A drone's nose camera tilts by 90°, from straight down to straight ahead, and this is the rear shell of its housing, the upper one when the camera looks down. Measured from the tilt axis in that position, with the nose toward −y, it meets the front shell at height 0, where two 1.4 mm screws at (±9, 6.2) join them. It closes over a servo that fills x −3.2 to 12.8, y ±3.1 and heights up to 10, and that twists the housing with up to 15 N mm. The housing turns in 6.2 mm bores of two cheeks, whose inner faces are at x ±18.2; leads leave through one bore and the servo's shaft through the other. Overhead the body leaves 17.7 mm above the axis and ±16.4 mm to the sides; toward the nose a step across the body hangs lower, to 16.0 mm above the axis, with its rear edge 5.5 mm ahead of it. Dry outdoor use, 100,000 a year.

The room overhead shapes this shell. Its front wall stands 14.3 mm ahead of the axis and its roof is 12 mm up. A square corner there would swing at 18.7 mm and strike the body, so the roof is drawn in by facets, from an edge 8.8 mm above the axis that swings at 16.6. That clears the body's roof by 1.1 mm, and the step toward the nose, whose edge is 16.92 mm from the axis, by 0.3 mm. The step sets this height: an edge at 9.5 mm would still clear the roof by 0.7 mm, but it would swing at 16.96 and catch on the step by 0.04 mm, some 37° into the tilt.

I mould it in ABS with 1.0 mm walls. The 6 mm trunnions are split at the joint, half on each shell, so their 4 mm bores for leads and shaft need no slide. Hubs 18 mm out from the middle leave 0.2 mm to each cheek.

Ribs cradle the servo's case closely, and its twist goes into the housing without a screw. The two screws go in from behind down deep wells and seat 1.2 mm above the joint, which keeps them short. Over the lens the rim runs out into a pointed visor.

CAD program (build123d, mm):

```python
"""Camera back."""

import math
from functools import cache
from build123d import *

WALL = 1.0
STOUT = 1.15
DRAFT = 1.5
CLEAR = 1.6
COUNTERBORE = 3
TRUNNION, TRUNNION_BORE, TRUNNION_END, HUB_RADIUS, HUB_END = 6, 4, 19.7, 7.7, 18  # hollow for the leads
CAMERA_BACK = [(0, -14.3), (10.4, -13.5), (15.2, -8.2), (15.2, 8.2), (13.4, 9.6), (0, 9.6)]  # about the tilt axis, looking down
VISOR_SIDE = -2.5
VISOR_TIP = -4.6
CAMERA_EDGE = 8.8  # its front swings at 16.6, inside the body's step at 16.92
CAMERA_TOP = 12
CAMERA_SCREWS, CAMERA_SCREW_Z = [(-9, 6.2), (9, 6.2)], 1.2
SERVO = (-3.2, -3.1, 12.8, 3.1, -3.4, 10)


def lean(height, draft=DRAFT):
    return abs(height) * math.tan(math.radians(draft))


def both(half):
    """A whole outline from its right half."""
    return half + [(-x, y) for x, y in reversed(half) if x]


def pair(*solids):
    return [*solids, *(s.mirror(Plane.YZ) for s in solids)]


def inset(points, depth):
    """An outline moved inward."""
    sense = math.copysign(1, sum(a[0] * b[1] - b[0] * a[1] for a, b in zip(points, points[1:] + points[:1])))
    moved = []
    for before, here, after in zip(points[-1:] + points, points, points[1:] + points[:1]):
        a, b = ((Vector(q) - Vector(p)).normalized() for p, q in ((before, here), (here, after)))
        step = sense * depth / (1 + a.dot(b))
        moved.append((here[0] - (a.Y + b.Y) * step, here[1] + (a.X + b.X) * step))
    return moved


def rect(x0, y0, x1, y1):
    return [(x0, y0), (x1, y0), (x1, y1), (x0, y1)]


def stack(*levels):
    """A solid with flat facets through (outline, height) levels."""
    return Solid.make_loft([Wire.make_polygon([(x, y, z) for x, y in points]) for points, z in levels], ruled=True)


def prism(points, root, tip, draft=DRAFT):
    """An outline at height root, drawn to height tip with draft."""
    return stack((points, root), (inset(points, lean(tip - root, draft)), tip))


def block(x0, y0, x1, y1, root, tip, draft=0.75):
    return prism(rect(x0, y0, x1, y1), root, tip, draft)


def post(x, y, diameter, root, tip, draft=0.75):
    """A boss or core pin that has its diameter at the tip and grows toward the root."""
    plane = Plane((x, y, root), z_dir=(0, 0, tip - root))
    if not draft:
        return Solid.make_cylinder(diameter / 2, abs(tip - root), plane)
    return Solid.make_cone(diameter / 2 + lean(tip - root, draft), diameter / 2, abs(tip - root), plane)


def rod(diameter, start, end):
    way = Vector(end) - Vector(start)
    return Solid.make_cylinder(diameter / 2, way.length, Plane(start, z_dir=way))


def across(profile, half=80):
    """A side profile (y, z), drawn out to both sides."""
    return Solid.extrude(Face(Wire.make_polygon([(-half, y, z) for y, z in profile])), (2 * half, 0, 0))


def under(plane):
    return plane * Solid.make_box(300, 300, 100, Plane((-150, -150, -100)))


def drum(radius, x0, x1, bevel, depth):
    """A drum on the tilt axis whose ends have draft both ways from the level split."""
    radius, x0, x1 = radius - depth, x0 + depth, x1 - depth
    bevel -= 0.58 * depth
    profile = [(x0 - 1, 0), (x0 - 1, radius), (x1 - bevel, radius), (x1 + 0.3, radius - bevel - 0.3), (x1 + 0.3, 0)]
    barrel = Solid.revolve(Face(Wire.make_polygon([(x, r, 0) for x, r in profile])), 360, Axis.X)
    plan = rect(x0, -20, x1, 20)
    return barrel & stack((inset(plan, lean(12, 1)), -12), (plan, 0), (inset(plan, lean(12, 1)), 12))


def hubs(depth):
    return pair(drum(HUB_RADIUS, 8, HUB_END, 0.8, depth * STOUT / WALL))


def trunnions(diameter, start):
    return pair(rod(diameter, (start, 0, 0), (TRUNNION_END + (start < 16), 0, 0)))


@cache
def camera_back_skin(depth):
    plan, start = inset(both(CAMERA_BACK), depth), VISOR_TIP - 1 - depth
    roof = [(x * 0.86, max(min(y, 7.5 - depth), -9.2 + 0.1 * abs(x) + depth / 2)) for x, y in inset(both([(0, -12), (9, -11.5), (15, -6), (15, 6), (13, 8), (0, 8)]), depth / 2)]
    return [stack((inset(plan, -lean(start)), start), (inset(plan, lean(CAMERA_EDGE)), CAMERA_EDGE - depth / 2), (roof, CAMERA_TOP - depth)), *hubs(depth)]


def camera_split():
    """All that lies ahead of the back half's rim; over the lens the rim runs out to a pointed visor."""
    visor = Solid.extrude(Face(Wire.make_polygon([(x, -30, z) for x, z in ((-30, 1), (-30, VISOR_SIDE), (-10.4, VISOR_SIDE), (0, VISOR_TIP), (10.4, VISOR_SIDE), (30, VISOR_SIDE), (30, 1))])), (0, 30, 0))
    return under(Plane.XY) - (visor & across([(-31, 2), (-31, -6), (-8.6, -6), (-8, 2)]))


def servo_ribs(root, tip):
    """Cradles round the servo's case."""
    x0, y0, x1, y1, z0, z1 = SERVO
    return [block(x, -4.4, x + STOUT + 0.1, back, root, tip, 0.6) - block(x - 1, y0 - 0.1, x + 2, y1 + 0.1, z0 - 0.1, z1 + 0.1, 0) for x, back in ((x0 + 7.6, 4.4), (x1 - 4.9, 5.4))]


def camera_lugs(diameter, root, skin):
    """Screw bosses that run into the wall behind them."""
    return [(post(x, y, diameter, root, 0) + block(x - diameter / 2 + 0.1, y, x + diameter / 2 - 0.1, 12, root, 0)) & skin for x, y in CAMERA_SCREWS]


def camera_screw_wells():
    return [post(x, y, COUNTERBORE, CAMERA_TOP + 1, CAMERA_SCREW_Z) for x, y in CAMERA_SCREWS]


with BuildPart() as back:
    add(camera_back_skin(0) + trunnions(TRUNNION, HUB_END - 0.5))
    add(camera_back_skin(WALL) + trunnions(TRUNNION_BORE, 15), mode=Mode.SUBTRACT)
    add(camera_split(), mode=Mode.SUBTRACT)
    add([*servo_ribs(CAMERA_TOP - 0.6, 5), block(SERVO[0] - 0.1 - STOUT, -2.5, SERVO[0] - 0.1, 2.5, CAMERA_TOP - 0.6, 5)])
    add(camera_lugs(COUNTERBORE + 2 * WALL, CAMERA_TOP, camera_back_skin(WALL / 2)[0]))
    add([*camera_screw_wells(), *(post(x, y, CLEAR, 2, -1, 0) for x, y in CAMERA_SCREWS)], mode=Mode.SUBTRACT)

result = back.part
```
